Each end of a robot's two levelling rods swings on a sealed ball bearing, and something must hold the bearing's inner ring on its pin. The ring has a 17 mm bore and is about 23 mm across at its end face; the seal begins just outside that. The pin stops 0.3 mm below this face and has an M6 thread, 12 mm deep. Round the bearing, the rod's eye has a lip that rises 2.5 mm above the face, with a 31.6 mm opening. The eye swings, while ring and pin stand still. Scale and oil fall on the joint. 1,600 a year.

Only the inner ring may be touched, so the cap bears on it with a 22 mm shoulder, 2 mm high, which stays clear of the seal. Since the pin ends 0.3 mm lower, the screw's whole force clamps the ring.

Above the shoulder the cap widens to 30 mm. This disc starts 0.5 mm inside the eye's opening and leaves a gap of 0.8 mm all round, which keeps scale off the seal without rubbing.

The cap is 9 mm high in all, with a 6.6 mm hole and a countersink for an M6 × 20 screw. The head lies flush, and nearly 11 mm of thread engage in the pin. C45 steel stands the clamping. The part is turned and drilled on the bar, countersunk in a second chucking and painted, with the shoulder and the countersink masked: paint under a clamped face creeps, and so short a screw would soon lose its force.

The part in build123d (millimetres):

```python
"""Pin cap."""

from math import radians, tan
from typing import NamedTuple
from build123d import *

class Turned(NamedTuple):
    """A round piece from z = start upward: steps of (diameter, z where the step ends), outside and inside."""
    start: float
    outside: list
    inside: list = []
    lead: float = 0.5
    nose: tuple = ()  # a long lead-in at the top, in place of the chamfer: how much a side, angle


CLEAR = {3: 3.4, 4: 4.5, 5: 5.5, 6: 6.6, 8: 9, 10: 11, 12: 13.5}
COUNTERSINK = {3: 6.72, 6: 13.44}  # ISO 10642
PIN_SHOULDER = 22
PIN_CAP_HIGH = 9
PIN_CAP = Turned(0, [(PIN_SHOULDER, 2), (30, PIN_CAP_HIGH)], [(CLEAR[6], PIN_CAP_HIGH)])


def half_section(points):
    """The sketch of a round piece: (radius, z) all the way round."""
    with BuildSketch(Plane.XZ) as sketch:
        Polygon(*points, align=None)
    return sketch.sketch


def chain(start, steps, lead, side):
    """(radius, z) up the outside (side 1) or inside (side -1), with a lead-in on every edge."""
    points = []
    for k, (d, end) in enumerate(steps):
        for z, other, way in ((start, k - 1, 1), (end, k + 1, -1)):
            rise = side * (d - steps[other][0]) / 2 if 0 <= other < len(steps) else 2 * lead
            points += [(d / 2 - side * lead, z), (d / 2, z + way * lead)][::way] if d and rise > lead else [(d / 2, z)]
        start = end
    return points


def outside(piece):
    points = chain(piece.start, piece.outside, piece.lead, 1)
    if piece.nose:
        (d, top), (side, angle) = piece.outside[-1], piece.nose
        points[-2:] = [(d / 2, top - side / tan(radians(angle))), (d / 2 - side, top)]
    return points


def turned(piece):
    inside = piece.inside or [(0, piece.outside[-1][1])]
    return half_section(outside(piece) + chain(piece.start, inside, piece.lead, -1)[::-1])


with BuildPart() as cap:
    revolve(turned(PIN_CAP), Axis.Z)
    with Locations((0, 0, PIN_CAP.outside[-1][1])):
        CounterSinkHole(CLEAR[6] / 2, COUNTERSINK[6] / 2, counter_sink_angle=90)

result = cap.part
```
